A toy robot of 22 g dances by swinging its legs sideways. Design the left leg with its foot. Datum: hip axis at the torso's seam; x outward, y back, z up, in mm.

- It hangs between lugs whose faces are at y −5.0 and 4.6. The front lug reaches down to z −3.8. The sole is at z −31.8.
- A steel pin, 1.7 square, is driven through along y. With the key forced and the foot held, it must carry 97 N·mm at mid-swing, and more near the ends.
- At y 4.4 a lever's 3.6 hub seats on the leg.
- A torsion spring of 0.3 wire, 4.7 inside and 1.1 long, sits round the axis just ahead of that seat. Its tang bears on the leg's inner side at x −1.55, z −5.1.
- Splay: 16 to 30 degrees in the dance. The torso's underside is at z 3.6.

500,000 a year.

The hip is a 5.4 mm boss from y −4.8 to 3.2, then a 4.3 mm collar to 4.4 that carries the spring and gives the lever's hub its seat. The square hole runs through all 9.2 mm. Under 97 N·mm the plastic sees about 3 × 97 / (9.2 × 1.7²) = 11 MPa, which leaves ABS room for the higher load near the ends of the swing. The hole is 0.04 mm clear of the pin, and two crush ribs on each flat do the gripping.

Leg and foot are one ABS moulding, parted on the middle plane. Slides form the square hole and a pocket in the sole.

The leg is 4 mm thick, with the knee bent forward. Its inner side is cored into four cells, which leaves walls of about 1.1 to 1.6 mm and three cross ribs, so the shank has no thick section to sink. The foot stays thicker, at about 3 mm round its pocket. The top of the thigh is set back 0.6 mm on the inner side, where the spring's tang lies.

The foot is 29 mm long and 10.6 mm wide. As the legs are splayed, the toy stands on the soles' inner edges: their straight 18.4 mm steadies it fore and aft, and the splay steadies it sideways.

CAD program (build123d, mm):

```python
"""Left leg."""

from math import acos, asin, cos, degrees, hypot, radians, sin
from build123d import *

DRAFT = 1
PLAY = 0.2  # the mouth of the square hole is so much wider than the pin
SQUARE_PLAY, SQUARE_GRIP = 0.04, 0.1  # across the flats of the hip pins: the sockets are clear, and only their ribs grip
SQUARE_RIB_SPAN, SQUARE_RIB_START = 1, 2  # two ribs on each flat, which begin 2 mm in from the hole's mouth
RIB_D = 0.4
LEAD_IN = 0.25
EDGE = 0.35
SEAM_W, SEAM_H = 0.2, 0.06  # the line that the mould's parting leaves round the foot
LEG_FRONT = [(-4.4, -3.2), (-9.7, -13.1), (-2.6, -26.8)]
LEG_BACK = [(2.6, -3.2), (-1.3, -13.1), (6, -26.8)]
LEG_T, LEG_WALL, KNEE_R = 4, 1.6, 2.5
LEG_CELLS = [(-3.6, -7.4), (-8.4, -12.6), (-13.6, -18.8), (-19.8, -25)]
HIP_BOSS_D, HIP_BOSS_Y = 5.4, (-4.8, 3.2)
COLLAR_D, COLLAR_Y = 4.3, 4.4  # behind the boss: it carries the hip spring, and the lever's hub seats on its end
THIGH_STEP_Z, THIGH_STEP, THIGH_NOTCH = -6.2, 0.3, 0.6  # above it the thigh is set back in front, and on its inner side for the spring's hook
SOLE_Z, TOE_Y, HEEL_Y = -31.8, -17.2, 11.8
FOOT_W, FOOT_H, FOOT_R = 10.6, 6.4, 4.8
SOLE_POCKET_W, SOLE_POCKET_DEPTH = 4, 3.2
HIP_SQUARE = 1.7
END_PLAY = 0.1


def polar(r, angle, centre=(0, 0)):
    return centre[0] + r * cos(radians(angle)), centre[1] + r * sin(radians(angle))


def level(z):
    return Plane.XY.offset(z)


def round_bar(d, z0, z1, lead=(0, 0)):
    """A cylinder on the z axis, with a chamfer at its lower and upper end."""
    r = d / 2
    corners = [(0, z0), (r - lead[0], z0), (r, z0 + lead[0]), (r, z1 - lead[1]), (r - lead[1], z1), (0, z1)]
    with BuildPart(mode=Mode.PRIVATE) as bar:
        with BuildSketch(Plane.XZ):
            Polygon(*dict.fromkeys(corners), align=None)
        revolve(axis=Axis.Z)
    return bar.part


def square_bore(depth):
    """The room for the square of a hip pin, going down from z = 0, with a lead-in at its mouth and ribs that the pin crushes."""
    size = HIP_SQUARE + SQUARE_PLAY
    with BuildPart(mode=Mode.PRIVATE) as room:
        with BuildSketch():
            Rectangle(size, size)
        extrude(amount=-depth)
        with BuildSketch():
            Rectangle(HIP_SQUARE + PLAY, HIP_SQUARE + PLAY)
        extrude(amount=-LEAD_IN, taper=30)
        with BuildSketch(level(-SQUARE_RIB_START)):
            with PolarLocations((HIP_SQUARE - SQUARE_GRIP + RIB_D) / 2, 4):
                with GridLocations(0, SQUARE_RIB_SPAN, 1, 2):
                    Circle(RIB_D / 2)
        extrude(amount=SQUARE_RIB_START - depth, mode=Mode.SUBTRACT)
    return room.part


def foot():
    """Half round on a leaning skirt, with domed ends, and cored out from the sole."""
    centre, length = (0, FOOT_H - FOOT_R), HEEL_Y - TOE_Y - FOOT_W
    skirt = hypot(FOOT_W / 2, centre[1])
    x, z = polar(FOOT_R, degrees(acos(FOOT_R / skirt) - asin(centre[1] / skirt)), centre)
    with BuildPart(mode=Mode.PRIVATE) as dome:
        with BuildSketch(Plane.XZ):
            with BuildLine():
                Polyline((0, FOOT_H), (0, 0), (FOOT_W / 2, 0), (x, z))
                RadiusArc((x, z), (0, FOOT_H), -FOOT_R)
            make_face()
        revolve(axis=Axis.Z, revolution_arc=180)
    with BuildPart(mode=Mode.PRIVATE) as shoe:
        with BuildSketch(Plane.XZ):
            with BuildLine():
                Polyline((-x, z), (-FOOT_W / 2, 0), (FOOT_W / 2, 0), (x, z))
                ThreePointArc((x, z), (0, FOOT_H), (-x, z))
            make_face()
        extrude(amount=length / 2, both=True)
        with PolarLocations(length / 2, 2, start_angle=90):
            add(dome.part, rotation=(0, 0, -90))
        with BuildSketch(Plane.YZ):
            with BuildLine():
                Polyline((0, 0), (length / 2 + FOOT_W / 2 + SEAM_H, 0), (length / 2 + x + SEAM_H, z))
                RadiusArc((length / 2 + x + SEAM_H, z), (length / 2, FOOT_H + SEAM_H), -FOOT_R - SEAM_H)
                Line((length / 2, FOOT_H + SEAM_H), (0, FOOT_H + SEAM_H))
                mirror(about=Plane.YZ)
            make_face()
        extrude(amount=SEAM_W / 2, both=True)
        with BuildSketch():
            SlotCenterToCenter(length, SOLE_POCKET_W, rotation=90)
        extrude(amount=SOLE_POCKET_DEPTH, taper=5, mode=Mode.SUBTRACT)
    return shoe.part


def edge_at(edge, z):
    """The y of a leg's front or back edge at height z."""
    (y0, z0), (y1, z1) = edge[:2] if z > edge[1][1] else edge[1:]
    return y0 + (y1 - y0) * (z - z0) / (z1 - z0)


with BuildPart() as leg:
    with BuildSketch(Plane.YZ) as outline:
        Polygon((LEG_FRONT[0][0], 0), *LEG_FRONT, *reversed(LEG_BACK), (LEG_BACK[0][0], 0), align=None)
        fillet([v for v in outline.vertices() if abs(v.Y - LEG_FRONT[1][1]) < 0.1], KNEE_R)
    extrude(amount=LEG_T / 2, both=True, taper=DRAFT)
    fillet(leg.edges().group_by(Axis.X)[-1], EDGE)
    # The inner side is cored out between cross ribs
    with BuildSketch(Plane.YZ.offset(-LEG_T / 2)):
        for top, bottom in LEG_CELLS:
            Polygon((edge_at(LEG_FRONT, top) + LEG_WALL, top), (edge_at(LEG_FRONT, bottom) + LEG_WALL, bottom),
                    (edge_at(LEG_BACK, bottom) - LEG_WALL, bottom), (edge_at(LEG_BACK, top) - LEG_WALL, top), align=None)
    extrude(amount=LEG_T - LEG_WALL, taper=DRAFT, mode=Mode.SUBTRACT)
    # The top of the thigh is set back in front and on the inner side
    with BuildSketch(Plane.YZ):
        step = edge_at(LEG_FRONT, THIGH_STEP_Z)
        Polygon((step - 1, THIGH_STEP_Z), (step + THIGH_STEP, THIGH_STEP_Z), (LEG_FRONT[0][0] + THIGH_STEP, LEG_FRONT[0][1]),
                (LEG_FRONT[0][0] + THIGH_STEP, 0), (step - 1, 0), align=None)
    extrude(amount=LEG_T, both=True, mode=Mode.SUBTRACT)
    with Locations((THIGH_NOTCH - LEG_T / 2, 0, THIGH_STEP_Z)):
        Box(LEG_T, FOOT_W + LEG_T, -THIGH_STEP_Z, align=(Align.MAX, Align.CENTER, Align.MIN), mode=Mode.SUBTRACT)
    with Locations((0, (TOE_Y + HEEL_Y) / 2, SOLE_Z)):
        add(foot())
    with Locations(Rot(-90, 0, 0)):
        add(round_bar(HIP_BOSS_D, *HIP_BOSS_Y, (LEAD_IN, LEAD_IN)))
        add(round_bar(COLLAR_D, HIP_BOSS_Y[1], COLLAR_Y, (0, END_PLAY)))
    with Locations(Pos(0, HIP_BOSS_Y[0], 0) * Rot(90, 0, 0)):
        add(square_bore(COLLAR_Y - HIP_BOSS_Y[0]), mode=Mode.SUBTRACT)

result = leg.part
```
